Wet hands must close our hatch without tools. Design the ring that they turn; we build 20 a year. It draws a lid down on a soft gasket, which pushes back with 136 N.

Heights are from the hull's top face, radii from its axis.

- Hatch seat: flange to radius 231, top at 8.5 mm; wall of radius 220 up to 20 mm. Six lugs on the wall, with noses of 10 mm radius, reach radius 224.4 between 14 and 20 mm up. They stand at 25° and every 60°.
- Lid: its neck, radius 213.5, rises to 32 mm and guides you. You press on a slip washer, radius 213.5 to 220, whose top is at 26 mm when closed and 1.5 mm higher when the gasket is free.

Closing should take about 20° of turn, anticlockwise seen from above being the way to open. The hands come from the 135° side. Sun and salt water.

The lid must go down 1.5 mm and stay there, so I use a bayonet with ramps. The ring is routed from 25 mm ASA sheet, 23 mm high, and turns on the lid's neck with 0.5 mm of play. A web at the top, 6 mm thick at the bore and 3.9 mm where it joins the wall, presses on the washer.

Six slots are cut inside, open below so that the ring drops over the lugs. Each ramp draws down 2.5 mm, which leaves 1 mm for catching the lug. It ends in a few degrees of level land, so the gasket can't push the ring open. The slots' backs lie at radius 225, 0.6 mm clear of the lugs.

For grip, two sets of three finger flutes, 20 mm wide and 10 mm deep, cut the outer edge either side of 135°. They lie between the slots, where they leave 11.5 mm of wall.

CAD program (CadQuery, mm):

```python
"""Lid rim. Its underside is at z = 0, which is 9 mm above the hull's top face when closed."""

import math
import cadquery as cq

BOW = 45
HULL_TOP = 353
HEIGHT = 385
SEAT_H = 8.5
LID_GAP = 0.5
COAMING_R = 220
COAMING_H = 20
PORT_SIDE = BOW + 90
GASKET_T = 6
GASKET_SQUEEZE = 1.5
GROOVE_H = 3.5
GASKET_Z = HULL_TOP + COAMING_H - GROOVE_H
FRAME_NECK_R = 213.5
FRAME_Z = GASKET_Z + GASKET_T - GASKET_SQUEEZE
FRAME_LEDGE_T = 4.5
SLIP_T = 0.5
LID_Z = HULL_TOP + SEAT_H + LID_GAP
LID_R, LID_CROWN_R, LID_EDGE_H, LID_NOSE_R, LID_LIP_R = 242, 216, 11, 8, 4
LID_BORE_R = FRAME_NECK_R + LID_GAP
LID_RECESS_R, LID_RECESS_H = COAMING_R + LID_GAP, FRAME_Z + FRAME_LEDGE_T + SLIP_T - LID_Z
GRIP_R, GRIP_EDGE_R = 10, 4  # finger flutes through the rim's edge, open above, below and outward
GRIP_ANGLES = tuple(PORT_SIDE + hand * finger for hand in (-1, 1) for finger in (26, 33, 40))  # three for each hand
CATCH_ANGLES = tuple(range(25, 360, 60))  # the bayonet's lugs
CATCH_H = 6
BAYONET_TURN, BAYONET_W, BAYONET_TRACK_R, BAYONET_END_R = 20, CATCH_H + 1, 212.5, 12.5
BAYONET_RUN_OUT = 0.42  # degrees of each round end of the slot that the lug runs into
RAMP_LAND, RAMP_RISE = 5, 2.5  # degrees of level land at the locked end, and the ramp's draw
RAMP_FALL = (0.57, 0.1)  # the ramp leans toward the slot's mouth


def polar(r, angle):
    return r * math.cos(math.radians(angle)), r * math.sin(math.radians(angle))


def profile(*corners):
    """A sketch through corners (u, v) or (u, v, radius)."""
    points = [c[:2] for c in corners]
    sketch = cq.Sketch().polygon(points + points[:1])
    for corner in corners:
        if len(corner) > 2:
            nearest = cq.selectors.NearestToPointSelector((*corner[:2], 0))
            sketch = sketch.reset().vertices(nearest).fillet(corner[2])
    return sketch.reset()


def lid_section():
    top = HEIGHT - LID_Z
    return profile((LID_BORE_R, LID_RECESS_H + 0.5), (LID_BORE_R + 0.5, LID_RECESS_H), (LID_RECESS_R, LID_RECESS_H), (LID_RECESS_R, 0.8), (LID_RECESS_R + 0.8, 0),
                   (LID_R, 0, LID_LIP_R), (LID_R, LID_EDGE_H, LID_NOSE_R), (LID_CROWN_R, top, LID_NOSE_R), (LID_BORE_R, top))


def grip_outline():
    """The rim's outline with its flutes, as a block taller than the rim."""
    edge = LID_R + 0.5
    plan = cq.Workplane("XY", origin=(0, 0, -1)).circle(edge).extrude(HEIGHT)
    flute = cq.Workplane("XY", origin=(LID_R, 0, -2)).circle(GRIP_R).extrude(HEIGHT + 2)
    for a in GRIP_ANGLES:
        plan = plan.cut(flute.rotate((0, 0, 0), (0, 0, 1), a))

    def on_edge(e):
        c = e.Center()
        return abs(math.hypot(c.x, c.y) - edge) < 0.01 and abs(c.y) > 1

    return plan.edges("|Z").filter(on_edge).fillet(GRIP_EDGE_R)


SLOT_ARC, SLOT_Z = BAYONET_TURN - 2 * BAYONET_RUN_OUT, HULL_TOP + COAMING_H - CATCH_H - LID_Z


def bayonet_slot():
    """The room of one slot, clockwise from its locked end on +x: land, ramp, and an entry as wide as its round end."""
    mouth, back = COAMING_R - 1, BAYONET_TRACK_R + BAYONET_END_R + 1
    sections = []
    for angle in range(-RAMP_LAND, BAYONET_TURN + 2 * RAMP_LAND, RAMP_LAND):
        z = SLOT_Z - RAMP_RISE * (angle - RAMP_LAND) / (SLOT_ARC - RAMP_LAND)
        corners = [(mouth, -1), (back, -1), (back, z - RAMP_FALL[1]), (mouth, z - RAMP_FALL[0])]
        sections.append(cq.Wire.makePolygon([cq.Vector(*polar(r, -angle), h) for r, h in corners], close=True))
    below_land = cq.Workplane("XY", origin=(0, 0, -2)).circle(LID_R).extrude(SLOT_Z + 2)
    ledge = cq.Workplane(obj=cq.Solid.makeLoft(sections)).intersect(below_land)

    inner, outer = BAYONET_TRACK_R - BAYONET_END_R, BAYONET_TRACK_R + BAYONET_END_R
    entry = (
        cq.Workplane("XY", origin=(*polar(BAYONET_TRACK_R, -SLOT_ARC), -2))
        .circle(BAYONET_END_R)
        .extrude(SLOT_Z + 2)
    )
    return (
        cq.Workplane("XY", origin=(0, 0, SLOT_Z - RAMP_RISE))
        .moveTo(outer, 0)
        .threePointArc(polar(outer, -SLOT_ARC / 2), polar(outer, -SLOT_ARC))
        .tangentArcPoint(polar(inner, -SLOT_ARC), relative=False)
        .tangentArcPoint((inner, 0), relative=False)
        .tangentArcPoint((outer, 0), relative=False)
        .close()
        .extrude(RAMP_RISE + BAYONET_W)
        .cut(ledge)
        .union(entry)
    )


slot = bayonet_slot()
rim = cq.Workplane("XZ").placeSketch(lid_section()).revolve(360, (0, 0, 0), (0, 1, 0))
for a in CATCH_ANGLES:
    rim = rim.cut(slot.rotate((0, 0, 0), (0, 0, 1), a - BAYONET_RUN_OUT))  # bayonet slots
rim = rim.intersect(grip_outline())

result = rim
```
